- Anchors the base of a hydraulic cylinder that drives one knife of a tree felling head. Two lugs hold each cylinder, one on either side of its eye.
- Cylinder eye: 40 mm wide, 70 mm across, on a 35 mm pin. The two lugs stand 42 mm apart.
- From the pin's axis, the face of the frame's rear wall lies 39 mm behind, and the face of its middle web 36 mm to one side. Both are steel plates. In two lugs the web is on the left, in two on the right.
- The cylinder pushes 146 kN toward the rear wall at the relief pressure and pulls 101 kN away from it, shared by the two lugs.
- The pin must pass both lugs in line after the frame has been welded.
- Inside a low steel box, open at the sides, among chips and water.
- 320 a year.

Each lug takes half the cylinder: 73 kN in push and 51 kN in pull. It has to weld to the frame, so it is S355 plate, laser cut.

At 20 mm thick, the 35 mm bore bears 73,000 / (35 × 20) = 104 MPa. In pull, the section beside the bore is (72 − 35) × 20 = 740 mm², which gives 69 MPa.

The outline is 75 × 72 mm. Its straight foot meets the rear wall 39 mm behind the pin, and one side meets the web at 36 mm, so welds on two edges hold it. The outline is symmetric about the pin, so one shape serves with the web on either side. The two front corners are rounded to 20 mm.

Welding would pull a finished hole out of line. The bore is therefore cut rough, and each pair is bored together in the welded frame. A 0.5 mm lead-in on one face guides the pin.

The model, in CadQuery:

```python
"""Cylinder lug."""

import cadquery as cq

LEAD = 0.5  # lead-in of a bore
REAR_X = 400
SPINE_T = 12
EAR_PIN_D = 35
ANCHOR = (361, 42)
LUG_T = 20


def pin_bore(d):
    """A through bore with its lead-in: diameter, the lead-in's diameter and angle."""
    return d, d + 2 * LEAD, 90


foot, half = REAR_X - ANCHOR[0], ANCHOR[1] - SPINE_T / 2
lug = (
    cq.Workplane("XY")
    .polyline([(foot, -half), (foot, half), (-half, half), (-half, -half)])
    .close()
    .extrude(LUG_T)
    .edges("|Z and <X")
    .fillet(20)
    .faces(">Z")
    .workplane(origin=(0, 0, LUG_T))
    .cskHole(*pin_bore(EAR_PIN_D))
)

result = lug
```
